An action camera of 120 g rides on this small tilting platform above a racing quadcopter's nose, pressing with 12 N in hard turns. Two brackets carry it, with threaded M2 holes 6.3 and 18.5 mm forward of the pivot line and 18.1 mm either side of the centre line; their outer faces are 40.2 mm apart, and that spacing varies by a few tenths. Two camera guards, 18.2 mm apart on the inside, rise through the platform's level nearer than 3.2 mm to the pivot line and further than 21.8 mm from it, so there it must pass between them; the kit is built to a low price, at 1,000 a year.

With 12 N over a 36.2 mm span, this is a lightly loaded flat plate. I rout it from 2 mm phenolic laminate, the cheap choice.

The broad part is 40.2 mm wide, out to the brackets' outer faces, and runs from 3.6 to 20.8 mm forward of the pivot line. That keeps it between the places where the guards rise. A tongue 17.4 mm wide continues at both ends, with 0.4 mm to each guard, and gives the camera a longer seat.

Triangular windows save weight. On the centre line about 14 mm of solid length remains, so the stress is (12 × 36.2 / 4) / (14 × 2² / 6) = 12 MPa, against about 100 MPa for the laminate.

The M2 screws pass 2.4 mm holes. Their play takes up the variation in bracket spacing, so the plate doesn't force the brackets in or out.

The model, in OpenSCAD:

```openscad
// Roof plate.

$fn = 96;

PLATE_T = 2;
HOOP_T = 5;
BRACKET_T = 4;
M2_CLEAR = 2.4;
CAMERA_BAY = 28.2;  // for a 28 mm FPV camera
HOOP_Y = CAMERA_BAY / 2 - HOOP_T / 2;
BRACKET_Y = CAMERA_BAY / 2 + PLATE_T + BRACKET_T / 2;
CAGE_Y = BRACKET_Y + BRACKET_T / 2;
ROOF_FRONT = -20.8;
ROOF_REAR = -3.6;
ROOF_SCREW_X = [-6.3, -18.5];
TONGUE_Y = HOOP_Y - HOOP_T / 2 - 0.4;  // swings between the hoops
ROOF_EDGE = [
    [-2, TONGUE_Y - 2, 2], [ROOF_REAR, TONGUE_Y, 2], [ROOF_REAR, CAGE_Y, 1],
    [ROOF_FRONT, CAGE_Y, 1], [ROOF_FRONT, TONGUE_Y, 1.5], [-27, TONGUE_Y, 0.8],
    [-24.3, TONGUE_Y - 2.5, 2]
];
ROOF_WINDOW_X = -12.2;
ROOF_END_WINDOW = [[4.3, 0, 0.8], [8.4, -5.8, 0.8], [8.4, 5.8, 0.8]];
ROOF_SIDE_WINDOW = [[0, 5.6, 0.8], [5.8, 13.5, 0.8], [-5.8, 13.5, 0.8]];
eps = 0.01;

// A row of corners [x, y, radius], closed by its mirror image in the x axis.
function both_sides(half) = concat(
    half,
    [for (i = [len(half) - 1 : -1 : 0]) [half[i].x, -half[i].y, half[i].z]]
);

function xy(c) = [c.x, c.y];
function unit(v) = v / norm(v);

// Points of the arc that rounds corner p between its neighbours a and b.
function rounded(a, p, b, r) =
    let (
        u = unit(a - p),
        v = unit(b - p),
        angle = acos(u * v),
        centre = p + unit(u + v) * r / sin(angle / 2),
        start = p + u * r / tan(angle / 2) - centre,
        from = atan2(start.y, start.x),
        sweep = -sign(cross(u, v)) * (180 - angle),
        steps = ceil(abs(sweep) / 360 * $fn)
    )
    [for (i = [0 : steps])
        let (t = from + sweep * i / steps)
        centre + r * [cos(t), sin(t)]];

// A face from corners [x, y, radius].
module outline(corners) {
    n = len(corners);
    polygon([
        for (i = [0 : n - 1])
            each rounded(xy(corners[(i + n - 1) % n]), xy(corners[i]),
                         xy(corners[(i + 1) % n]), corners[i].z)
    ]);
}

// Four triangles that leave an X.
module truss(x, end, side) {
    translate([x, 0])
        for (window = [end, side], angle = [0, 180])
            rotate(angle) outline(window);
}

module roof() {
    difference() {
        linear_extrude(PLATE_T)
            difference() {
                outline(both_sides(ROOF_EDGE));
                truss(ROOF_WINDOW_X, ROOF_END_WINDOW, ROOF_SIDE_WINDOW);
            }
        for (x = ROOF_SCREW_X, side = [-1, 1])
            translate([x, side * BRACKET_Y, -eps])
                cylinder(h = PLATE_T + 2 * eps, d = M2_CLEAR);
    }
}

roof();
```
